This piece takes a starter shaft's torque and passes it through eight rollers to a pinion's race, one way only. Heights are from its rear end.
- Shaft: ten-start right-hand spline, 14.6 mm outside, lead 90 mm, turning clockwise seen from the front.
- Race: 27 mm diameter, 10.4 mm long, held from in front at 34.7; end play 0.1 to 0.3 mm.
- Rollers 5 x 10 mm. Their oval springs are 3.5 x 9.6 mm, 3.3 mm long when locked and 2.0 mm solid.
- A 0.4 mm ring covers the front rim at 34.3.
- A sheet cover, 45 mm inside, reaches back to 24.7 and is rolled on.
- A collar bored 23.8 mm slides behind a spring, about 37 mm outside, that bears at 22.2.
- A 1.4 mm wire ring, 22.2 mm inside, sits at 1.8 and stops the collar.
- Peak torque 50 N m; greased friction 0.08.
- 50,000 a year.

The rollers must grip at a friction of 0.08, so I set half the wedge at 3.5°, which needs 0.061. Each roller then presses with 50 / (8 × 0.0135 × 0.061) = 7.6 kN. That calls for hard ramps on a tough ring: 16MnCr5, carburised.

At this volume I cold forge sleeve and cup in one with the pockets, then finish mill the ramps. The pockets have no undercut. Their spring seats have 1.6 mm corners and their floor a 0.3 mm radius, because the ring bends there. They are 10.2 mm deep, which leaves the race 0.2 mm of end play behind its stop at 34.7. A step stops each roller after about 1 mm, before its spring is solid.

The ribs are bored 27.2 mm and keep the cup centred on the race. The sleeve is 23.6 mm for the collar, with a round groove that sinks the wire ring by half. The spline is shaped and runs out into a 15.4 mm relief. A groove 0.2 mm deep round the cup takes the rolled cover.

CAD program (FreeCAD, mm):

```python
"""Body."""

import FreeCAD as App
import Part
from FreeCAD import Vector
from math import cos, hypot, radians, sin, sqrt

SLEEVE_D, SLEEVE_L, CUP_D, CUP_H, CHAMFER = 23.6, 22.2, 45, 12.1, 0.6
SLEEVE_FILLET, POCKET_H, FLOOR_R, RELIEF_D, EDGE = 1, 10.2, 0.3, 15.4, 0.3
CUP_TOP = SLEEVE_L + CUP_H
FLOOR = CUP_TOP - POCKET_H
SPLINES, SPLINE_D, SPLINE_BORE, SPLINE_LEAD, SPLINE_BOTTOM, SPLINE_L = 10, 14.8, 12.4, 90, 3.3, 13
LEAD_IN = (RELIEF_D - SPLINE_BORE) / 2
ROLLERS = 8
ROLLER_D = 5
RACE_D = 27
WEDGE = 7
RELEASE, TAKE_UP = 3.5, 5.5  # degrees along the ramp: back to the stop, and ahead for load, tolerance and wear
CUP_BORE = RACE_D + 0.2  # the ribs between the pockets centre the cup on the race
SEAT_TILT, SEAT_W, SEAT_R, LIP_BACK, RIB_R = 15, 4.2, 1.6, 3.6, 0.4
COIL_W = 3.5
COIL_WIRE = 0.5
COIL_FITTED = 3.3
COIL_R = (COIL_W - COIL_WIRE) / 2
COIL_SAG = SEAT_R - COIL_WIRE / 2 - sqrt((SEAT_R - COIL_WIRE / 2) ** 2 - (COIL_R + SEAT_R - SEAT_W / 2) ** 2)
ROLLER_X = (RACE_D + ROLLER_D) / 2 * cos(radians(WEDGE))
ROLLER_Y = -(RACE_D + ROLLER_D) / 2 * sin(radians(WEDGE))
SEAT = App.Placement(Vector(ROLLER_X, ROLLER_Y, 0), App.Rotation(Vector(0, 0, 1), -SEAT_TILT)) * App.Placement(
    Vector(0, -ROLLER_D / 2 - COIL_FITTED, 0), App.Rotation()
)
BAND_Z, BAND_W, BAND_RAMP, BAND_DEPTH = 29.9, 1.4, 0.8, 0.2
RING_WIRE = 1.4
RING_Z = 1.8
RING_GROOVE = 1.5
RING_R = SLEEVE_D / 2
GROOVE_R = RING_R + (RING_GROOVE - RING_WIRE) / 2
ORIGIN, Z = Vector(0, 0, 0), Vector(0, 0, 1)


def polar(r, angle):
    return Vector(r * cos(radians(angle)), r * sin(radians(angle)), 0)


def band(r, z):
    """The rolled band in a wall of radius r, about the height z, from below."""
    low, high = z - BAND_W / 2, z + BAND_W / 2
    return [(r, low - BAND_RAMP), (r - BAND_DEPTH, low), (r - BAND_DEPTH, high), (r, high + BAND_RAMP)]


def upright(shape):
    """The vertical edges of a pocket shape."""
    return [e for e in shape.Edges if e.BoundBox.ZLength > POCKET_H / 2]


def cam():
    """The cup's bore with its pockets: the roller's way along the ramp, its mouth, and the spring's seat."""
    mouth, roller = RELIEF_D / 2, ROLLER_D / 2
    centre, ramp = Vector(0, ROLLER_Y, 0), ROLLER_X + roller
    back, ahead = centre + polar(ROLLER_X, -RELEASE), centre + polar(ROLLER_X, TAKE_UP)
    stop, ramp_start = Vector(back.x, back.y - roller, 0), centre + polar(ramp, -RELEASE)
    ramp_end, top = centre + polar(ramp, TAKE_UP), Vector(ahead.x, ahead.y + roller, 0)
    arcs = [
        Part.Arc(stop, back + polar(roller, -(90 + RELEASE) / 2), ramp_start).toShape(),
        Part.Arc(ramp_start, centre + polar(ramp, (TAKE_UP - RELEASE) / 2), ramp_end).toShape(),
        Part.Arc(ramp_end, ahead + polar(roller, (90 + TAKE_UP) / 2), top).toShape(),
    ]
    lines = Part.makePolygon([
        top,
        Vector(mouth, ahead.y + roller, 0),
        Vector(mouth, back.y - LIP_BACK, 0),
        Vector(back.x, back.y - LIP_BACK, 0),
        stop,
    ])
    way = Part.Face(Part.Wire(arcs + lines.Edges)).extrude(Vector(0, 0, POCKET_H))

    seat_l = COIL_SAG + COIL_FITTED + roller
    seat = Part.makeBox(SEAT_W, seat_l, POCKET_H, Vector(-SEAT_W / 2, -COIL_SAG, 0))
    seat = seat.makeFillet(SEAT_R, upright(seat))
    seat.Placement = SEAT
    corner = SEAT.multVec(Vector(SEAT_W / 2, COIL_FITTED, POCKET_H / 2))
    pocket = way.fuse(seat).removeSplitter()
    nearest = min(upright(pocket), key=lambda e: e.CenterOfMass.distanceToPoint(corner))
    pocket = pocket.makeFillet(RIB_R, [nearest])

    cavity = Part.makeCylinder(CUP_BORE / 2, POCKET_H)
    cavity = cavity.multiFuse([pocket.rotated(ORIGIN, Z, i * 360 / ROLLERS) for i in range(ROLLERS)])
    cavity = cavity.removeSplitter()
    ribs = [
        e for e in upright(cavity)
        if hypot(e.CenterOfMass.x, e.CenterOfMass.y) < (CUP_BORE + ROLLER_D / 2) / 2
    ]
    cavity = cavity.makeFillet(RIB_R, ribs)
    return cavity.makeFillet(FLOOR_R, [e for e in cavity.Edges if e.BoundBox.ZMax < POCKET_H / 2])


def spline_groove():
    """One helical groove, with flanks at 45 degrees to the axis."""
    outer, inner, twist = SPLINE_D / 2, SPLINE_BORE / 2 - EDGE, 360 / SPLINE_LEAD
    bottom, mouth = SPLINE_BOTTOM / 2 * twist, (SPLINE_BOTTOM / 2 + outer - inner) * twist
    start, low, end = polar(inner, -mouth), polar(outer, -bottom), polar(inner, mouth)
    high = polar(outer, bottom)
    length = SPLINE_L + LEAD_IN
    profile = Part.Wire([
        Part.LineSegment(start, low).toShape(),
        Part.Arc(low, Vector(outer, 0, 0), high).toShape(),
        Part.LineSegment(high, end).toShape(),
        Part.LineSegment(end, start).toShape(),
    ])
    helix = Part.Wire(Part.makeHelix(SPLINE_LEAD, length, outer).Edges)
    return helix.makePipeShell([profile], True, True)


sleeve, cup, relief, bore = SLEEVE_D / 2, CUP_D / 2, RELIEF_D / 2, SPLINE_BORE / 2
outside = [(relief, 0), (sleeve - EDGE, 0), (sleeve, EDGE), (sleeve, SLEEVE_L - SLEEVE_FILLET)]
rest = [
    (sleeve + SLEEVE_FILLET, SLEEVE_L),
    (cup - CHAMFER, SLEEVE_L), (cup, SLEEVE_L + CHAMFER), *band(cup, BAND_Z), (cup, CUP_TOP - EDGE),
    (cup - EDGE, CUP_TOP), (relief, CUP_TOP), (relief, SPLINE_L + LEAD_IN), (bore, SPLINE_L), (bore, LEAD_IN),
    (relief, 0),
]
outside = [Vector(r, 0, z) for r, z in outside]
rest = [Vector(r, 0, z) for r, z in rest]
inset = SLEEVE_FILLET * (1 - cos(radians(45)))
fillet = Part.Arc(outside[-1], Vector(sleeve + inset, 0, SLEEVE_L - inset), rest[0]).toShape()
profile = Part.Wire(Part.makePolygon(outside).Edges + [fillet] + Part.makePolygon(rest).Edges)
body = Part.Face(profile).revolve(ORIGIN, Z, 360)

ring_groove = Part.makeTorus(GROOVE_R, RING_GROOVE / 2, Vector(0, 0, RING_Z))
body = body.cut(ring_groove).cut(cam().translated(Vector(0, 0, FLOOR)))

groove = spline_groove()
for i in range(SPLINES):
    body = body.cut(groove.rotated(ORIGIN, Z, i * 360 / SPLINES))

result = body.removeSplitter()
Part.show(result)
```
